- Houses the valve driver of a laboratory rig, on the bench.
- Datum: the board's centre.
- Board: 84 x 58 x 1.6 mm, 3.2 mm holes at (±38, ±25), for 2.9 mm tapping screws 9.5 mm long.
- On the +y edge, plugs up to 11 mm above the board: four 7.6 mm wide at x = −6, 5, 16 and 27, and one 19 mm wide at x = −23.
- On the −y edge: supply socket at x = 24, 6.5 mm above the board; USB at x = −24.5, 4 mm above it.
- Lid: 106 x 64 mm, screws at (±48, ±27). Its stop switch reaches 19 mm below the lid and needs 10 mm free above the board.
- Leads: eight of 1.6 mm, in pairs in line with the four plugs, one of 4 mm at x = −28.5 and one of 2.5 mm at x = −16.5. A bar 67 x 10 mm, centred on x = −0.5 with three screws 22 mm apart, presses them down so that a tug never reaches the plugs.
- One made, indoors.

For one indoor case with many openings, filament printing in PETG needs no tooling. It prints open side up, with 2.4 mm walls.

The board stands on four 7 mm posts that end 11 mm above the case's underside, so its screws get 7.9 mm of plastic. The case is 44 mm high: 12.6 mm to the board's top and 19 mm for the switch leave 12.4 mm between them. Corner posts take the lid's screws.

Each plug has its own window, 9 mm wide for the small ones. The wide window has a 45° gable and the rear windows have chamfered corners, so all print without support.

A ledge runs out on the plug side to a rest for the leads. Its grooves are three quarters as deep as each lead is thick, so a flat bar pressed down on the rest squeezes each lead by a quarter of its thickness. The three screws stand between the grooves.

The model, in CadQuery:

```python
"""Driver case. x and y count from the board's centre; z = 0 is the case's underside."""

import cadquery as cq

CASE_L = 106
CASE_W = 64
CASE_H = 44
CASE_R = 5
CASE_WALL = 2.4
LID_SCREWS = [(x * (CASE_L / 2 - CASE_R), y * (CASE_W / 2 - CASE_R)) for x in (-1, 1) for y in (-1, 1)]
BOARD_T = 1.6
BOARD_Z = 11
BOARD_SCREWS = [(x, y) for x in (-38, 38) for y in (-25, 25)]
BOARD_TOP = BOARD_Z + BOARD_T
SOCKET_X = {"bypass valve": -6, "hot valve": 5, "return valve": 16, "cold valve": 27}
SOCKET_PITCH = 3.81
SENSOR_X, SENSOR_POLES = -23, 5
HEADERS = [*((x, 2) for x in SOCKET_X.values()), (SENSOR_X, SENSOR_POLES)]
JACK_X = 24
JACK_AXIS = 6.5
USB_X = -24.5
LEAD_D, LEAD_Z = 1.6, BOARD_TOP + 4
RELIEF_AT = (-0.5, 60)
RELIEF_L = 67
RELIEF_W = 10
RELIEF_PITCH = 22
RELIEF_GRIP = 0.75  # the lead clamp grips the insulation
RELIEF_Z = LEAD_Z + RELIEF_GRIP * LEAD_D / 2
RELIEF_SCREWS = [(RELIEF_AT[0] + k * RELIEF_PITCH, RELIEF_AT[1]) for k in (-1, 0, 1)]
ENCODER_LEAD, PROBE_LEAD = (-28.5, 4), (-16.5, 2.5)  # place under the clamp and diameter


def both_sides(half):
    return [*half, *((-u, v) for u, v in reversed(half))]


part = cq.Workplane().rect(CASE_L, CASE_W).extrude(CASE_H).edges("|Z").fillet(CASE_R)

floor = cq.Workplane(origin=(0, 0, CASE_WALL))
posts = floor.rarray(CASE_L, CASE_W, 2, 2).rect(18, 18).extrude(CASE_H).edges("|Z").fillet(3)  # posts for the lid's screws
cavity = floor.rect(CASE_L - 2 * CASE_WALL, CASE_W - 2 * CASE_WALL).extrude(CASE_H).cut(posts)
part = part.cut(cavity)

part = part.union(cq.Workplane().pushPoints(BOARD_SCREWS).circle(3.5).extrude(BOARD_Z))

# ledge and rest for the lead clamp
ledge = cq.Workplane(origin=(RELIEF_AT[0], CASE_W / 2, 0)).box(
    RELIEF_L, RELIEF_AT[1] - CASE_W / 2, CASE_WALL, centered=(True, False, False)
)
rest = cq.Workplane(origin=(*RELIEF_AT, 0)).rect(RELIEF_L, RELIEF_W).extrude(RELIEF_Z)
part = part.union(ledge).union(rest)
for x, d in (*((x, LEAD_D) for x in SOCKET_X.values()), ENCODER_LEAD, PROBE_LEAD):
    part = part.cut(cq.Workplane(origin=(x, RELIEF_AT[1], RELIEF_Z)).rect(6, RELIEF_W).extrude(-RELIEF_GRIP * d))

for holes, z in ((BOARD_SCREWS, BOARD_Z), (LID_SCREWS, CASE_H), (RELIEF_SCREWS, RELIEF_Z)):
    part = part.cut(cq.Workplane(origin=(0, 0, z)).pushPoints(holes).circle(1.2).extrude(-9))

# windows for the plugs; the wide one has a gable, so that it prints
for x, poles in HEADERS:
    half, gable = poles * SOCKET_PITCH / 2 + 0.7, (poles - 2) * SOCKET_PITCH / 2
    outline = both_sides([(half, 0), (half, 12.4), *([(half - gable, 12.4 + gable)] if gable else [])])
    part = part.cut(
        cq.Workplane("XZ", origin=(x, CASE_W / 2, BOARD_TOP - 0.6)).polyline(outline).close().extrude(CASE_WALL)
    )

for x, z, wide, high in ((JACK_X, JACK_AXIS, 12, 12), (USB_X, 4, 14, 16)):
    part = part.cut(
        cq.Workplane("XZ", origin=(x, -CASE_W / 2, BOARD_TOP + z))
        .rect(wide, high)
        .extrude(-CASE_WALL)
        .edges("|Y")
        .chamfer(3)
    )

result = part
```
